- One of two driven rear wheels of a 15.5 kg robotic lawn mower: 16,000 a year.
- The axle lies 116 mm above the ground. The wheel must grip damp grass up a 25 degree slope.
- Datum: the end of the fixed axle housing, a 35 mm round nose that reaches into the wheel from inboard.
- A metal hub, hexagonal, 22 mm across flats, fills the space from 1 to 19 mm outboard of the datum and brings up to 12 N m. An M5 screw with a 15 mm washer clamps the wheel against it.
- A 53 mm cap covers the screw. It has four sprung fingers, 8 mm wide, on a 44 mm circle, with 0.55 mm barbs, and must come off with a screwdriver. The barbs start 7.4 mm under the cap's rim, and the fingers reach 11.5 mm.
- A body skirt stands 14.5 mm inboard of the datum, and the body's side about 39 outboard.
- Worst vertical load: 150 N on one wheel.

Grip comes from the lugs, so I mould them on and do without a tyre. There are two rows of fifteen, 7 mm high, staggered by half a pitch. The mould parts between the rows, and each row tapers away from that line. Hard lugs will be noisy on paving.

The wheel is a cup, 43 mm wide and open inboard, which leaves room for the housing's nose. The face is about 4 mm thick, and the rim grows from 3.6 mm at its open edge to 4.6 near the face. Four wide windows and four narrow pockets lighten the face, and their 3 mm side walls run inward and stiffen it.

The hexagonal seat has a straight 8 mm land at its floor and a slightly tapered lead-in, so the hub presses home without jamming early. At 12 N m that land sees about 25 MPa, which glass-filled nylon stands. A 3 mm web takes the clamping screw. The plastic is fed at its centre, and drilling the screw hole removes the gate.

Four catches hold the cap's barbs, and a notch in the face admits the screwdriver.

CAD program (build123d, mm):

```python
"""Drive wheel. z runs outboard along the axle from the wheel's open edge; the datum, the housing's end, lies at z = 12."""

import math
from build123d import *

AXLE_Z = 116
WALL = 3
CORNER_R = 1.5
WHEEL_W = 43
WHEEL_R = 109
WHEEL_T = 4
WHEEL_PARTING = 20
WINDOW_Z, POCKET_Z = 8, 16  # the wide windows go through, the narrow ones end on a floor
LUGS, LUG_W, LUG_L = 15, 6, 17
WIDE_WINDOW = [(49.5, 0, 34), (43, 17, 3), (75, 23, 30), (96, 14, 12)]
NARROW_WINDOW = [(31, 5.5, 3), (62, 9, 60), (96, 18, 4)]
WINDOW_EDGE_R = 1.8
RECESS_R = 23.2
CATCH_R = 22.2
CATCH_T = 7.5
FINGER_W = 8
PRY_NOTCH = (29, 7, 1.5)
HUB_AF, HUB_Z, HUB_L, HUB_CORNER_R = 22, 13, 18, 1.5
CUT = Mode.SUBTRACT


def tan(degrees):
    return math.tan(math.radians(degrees))


def ring(r, count, start=45, x=0):
    return [(x + r * math.cos(a), r * math.sin(a)) for a in (math.radians(start + 360 * k / count) for k in range(count))]


def both(half):
    return [*half, *((x, -y, r) for x, y, r in reversed(half) if y)]


def box_plan(x0, x1, y0, y1, r=0):
    return [(x0, y0, r), (x1, y0, r), (x1, y1, r), (x0, y1, r)]


def hexagon(flats):
    return [(x, y, 0) for x, y in ring(flats / math.sqrt(3), 6, 0)]


def outline(plan, z=0, inset=0):
    """The closed wire of a plan, at height z, moved inward by inset."""
    if sum(a[0] * b[1] - a[1] * b[0] for a, b in zip(plan, plan[1:] + plan[:1])) < 0:
        plan = plan[::-1]
    spots, corners, edges = [Vector(x, y, z) for x, y, _ in plan], [], []
    for k, spot in enumerate(spots):
        come, go = (spot - spots[k - 1]).normalized(), (spots[(k + 1) % len(spots)] - spot).normalized()
        turn = math.atan2(come.cross(go).Z, come.dot(go))
        inward = Vector(0, 0, 1).cross(come + go).normalized()
        spot = spot + inward * inset / math.cos(turn / 2)
        r = max(plan[k][2] - math.copysign(1, turn) * inset, 0.6) if plan[k][2] else 0
        reach = r * math.tan(abs(turn) / 2)
        corners.append((spot - come * reach, spot + inward * math.copysign(r / math.cos(turn / 2) - r, turn), spot + go * reach, r))
    for (start, middle, end, r), following in zip(corners, corners[1:] + corners[:1]):
        edges += [*([Edge.make_three_point_arc(start, middle, end)] if r else []), Edge.make_line(end, following[0])]
    return Wire(edges)


def prism(plan, z0, z1, draft=0, inset=0):
    """A plan at z0 carried to z1; a positive draft narrows it on the way."""
    if not draft:
        return Solid.extrude(Face(outline(plan, z0, inset)), (0, 0, z1 - z0))
    return Solid.make_loft([outline(plan, z0, inset), outline(plan, z1, inset + abs(z1 - z0) * tan(draft))], ruled=True)


def cone(x, y, z0, z1, d, draft=0):
    """A round of diameter d at z0 carried to z1; a positive draft narrows it on the way."""
    place = Plane((x, y, z0), x_dir=(1, 0, 0), z_dir=(0, 0, z1 - z0))
    if not draft:
        return Solid.make_cylinder(d / 2, abs(z1 - z0), place)
    return Solid.make_cone(d / 2, d / 2 - abs(z1 - z0) * tan(draft), abs(z1 - z0), place)


def rib(a, b, z0, z1, t=2.4):
    """A drafted rib from plan point a to b, t thick at its root z0."""
    length, angle = math.dist(a, b), math.degrees(math.atan2(b[1] - a[1], b[0] - a[0]))
    return Pos(*a) * Rot(0, 0, angle) * prism(box_plan(0, length, -t / 2, t / 2), z0, z1, 0.6)


def turned(profile, x=0, y=0):
    """A profile of (radius, z) or (radius, z, corner radius) revolved about an upright axis."""
    return Pos(x, y) * Solid.revolve(Plane.XZ * Face(outline([(*p, 0)[:3] for p in profile])), 360, Axis.Z)


def around(shape, count, start=0):
    return [Rot(0, 0, start + 360 * k / count) * shape for k in range(count)]


def hex_seat(floor, mouth, flats, land):
    """A moulded press seat: a straight land at its floor, and a drafted lead up to its mouth."""
    end = floor + math.copysign(land, mouth - floor)
    plan = [(x, y, HUB_CORNER_R) for x, y, _ in hexagon(flats)]
    return prism(plan, floor, end) + prism(plan, end, mouth, -0.7)


def creases(shape, hollow=True, keep=lambda spot: True):
    """The sharp inside edges of a shape, or its sharp outside ones, that keep picks by their middles."""
    met, found = {}, []
    for face in shape.faces():
        for edge in (edge for edge in face.edges() if edge.length > 0.01):
            spot = edge.position_at(0.5)
            normal = face.normal_at(spot)
            other = met.setdefault(edge, normal)
            if other.dot(normal) < 0.8 and (other.cross(normal).dot(edge.tangent_at(0.5)) > 0) == hollow and keep(spot):
                found.append(edge)
    return found


def eased(shape, r, keep=lambda spot: True):
    """A solid with its outside edges rounded. As a cutter it leaves round inside corners."""
    return shape.solid().fillet(r, creases(shape, False, keep))


def wheel_windows(grow, past=0):
    wide, narrow = prism(both(WIDE_WINDOW), WHEEL_W + 1, WINDOW_Z - past, 3.5, -grow), prism(both(NARROW_WINDOW), WHEEL_W + 1, POCKET_Z - grow, 4, -grow)
    return around(wide, 4) + around(eased(narrow, CORNER_R + grow, lambda spot: spot.Z < WHEEL_PARTING), 4, 45)


def catch_slots():
    return around(prism(box_plan(CATCH_R - 3, RECESS_R + 1.5, -FINGER_W / 2 - 1.2, FINGER_W / 2 + 1.2), WHEEL_W - CATCH_T, HUB_Z + HUB_L - 1, -0.6), 4)


r, face, t, web = WHEEL_R, WHEEL_W, WHEEL_T, HUB_Z + HUB_L
with BuildPart() as room:
    add(turned([(0, -1), (r - t, -1), (r - t - 0.9, face - 8.5, 3), (45, face - t, 100), (0, face - t)]))
    add(wheel_windows(WALL), mode=CUT)
    fillet(creases(room.part, False, lambda spot: spot.Z > WHEEL_PARTING), CORNER_R)
    add(turned([(0, web), (RECESS_R + 2.8, web, CORNER_R), (RECESS_R + 3, face), (0, face)]), mode=CUT)
    add(prism([(x, y, WALL) for x, y, _ in hexagon(HUB_AF + 7)], HUB_Z, web + 1, -0.6), mode=CUT)
    fillet(creases(room.part, False, lambda spot: math.hypot(spot.X, spot.Y) < CATCH_R and spot.Z > web - 1), CORNER_R)
    add(around(rib((HUB_AF / 2 + 2, 0), (RECESS_R + 7, 0), face - 1, POCKET_Z, 2.9), 4, 45), mode=CUT)
with BuildPart() as wheel:
    add(turned([(0, 0), (r - 0.4, 0), (r, WHEEL_PARTING), (r - 0.3, face - 9, 3), (r - 7, face - 4, 6), (45, face, 100), (0, face)]))
    lug = box_plan(r - 2, math.sqrt(AXLE_Z ** 2 - 1), -LUG_W / 2, LUG_W / 2)
    lug = [(x, y * (1 if x < r else 0.6), 0) for x, y, _ in lug]
    add(around(prism(lug, WHEEL_PARTING, WHEEL_PARTING + LUG_L - 3, 1.5), LUGS, 90))
    add(around(prism(lug, WHEEL_PARTING, WHEEL_PARTING - LUG_L, 1.5), LUGS, 90 + 180 / LUGS))
    add(room.part, mode=CUT)
    add(wheel_windows(0, 1), mode=CUT)
    fillet(wheel.edges(Select.NEW).filter_by(lambda edge: edge.bounding_box().min.Z > face - 5), WINDOW_EDGE_R)
    add(hex_seat(web, HUB_Z - 1, HUB_AF, 8), mode=CUT)
    # the cap's recess, with four catches over slots in its floor
    catches = around(prism(box_plan(CATCH_R - 3, 30, -FINGER_W / 2 - 1, FINGER_W / 2 + 1), face - CATCH_T, face + 1, 0.6) - cone(0, 0, face - CATCH_T, face + 2, 2 * CATCH_R, -4), 4)
    add(cone(0, 0, web + 3, face + 1, 2 * RECESS_R, -0.6) - catches, mode=CUT)
    add([slot & cone(0, 0, face - CATCH_T, web - 1, 2 * RECESS_R + 0.3, -0.6) for slot in catch_slots()], mode=CUT)
    reach, wide, deep = PRY_NOTCH
    add(Rot(0, 0, 45) * prism(box_plan(RECESS_R - 2, reach, -wide / 2, wide / 2, 1.5), face - deep, face + 1, -5), mode=CUT)
    with Locations((0, 0, web + 3)):
        Hole(2.75)

result = wheel.part
```
